Four wall screws hold an outdoor isolator's plastic base, and each needs a cover inside the box that keeps out water creeping in along the screw and separates its head from 440 V wiring. Each 4 mm screw has a head of up to 8 x 3.1 mm, which lies on the base's floor inside a raised ring of 8.5 mm bore, 11.5 mm outside at the floor, 11.45 mm at its top and 3 mm high; the nearest side wall is 10.4 mm from the ring's axis. The installer pushes the piece on by hand after driving the screw, it must then stay tight for 15 years at −25 to +40 °C under IP65, and 400,000 are needed a year.

The ring is the only thing to hold on to, so the cap is a soft cup that stretches over it. TPE does this without a separate seal or clip, and it is injection moulded.

- **Grip.** The bore is 11.1 mm on an 11.5 mm ring. That stretches it by 0.4/11.1, about 3.6%, and presses it against the ring all round.
- **Mouth.** It opens to 11.9 mm, wider than the ring's 11.45 mm top, so the cap centres itself before it has to stretch.
- **Depth.** The screw head stands 0.1 mm above the ring. A 4.5 mm deep cup leaves 1.4 mm over the head, so the mouth can reach the floor without the head pushing the cap off.
- **Wall.** Sides and top are 1.5 mm, and the top edge is rounded. The outside is 14.1 mm across, well clear of the side wall.

The part in CadQuery (millimetres):

```python
"""Fixing cap."""

import cadquery as cq

DRAFT = 0.5
FIXING_D = 8.5
CAP_ROOM, CAP_WALL, CAP_GRIP = 4.5, 1.5, 0.4
RIB = 1.5


def boss(d, height, draft=DRAFT):
    """Drafted round bosses or holes."""
    return cq.Workplane("XY").circle(d / 2).extrude(height, taper=draft)


bore = FIXING_D + 2 * RIB - CAP_GRIP
result = (
    boss(bore + 2 * CAP_WALL, CAP_ROOM + CAP_WALL)
    .faces(">Z")
    .edges()
    .fillet(CAP_WALL)
    .cut(boss(bore, CAP_ROOM))
    .cut(boss(bore + 2 * CAP_GRIP, 1, draft=45))
)
```
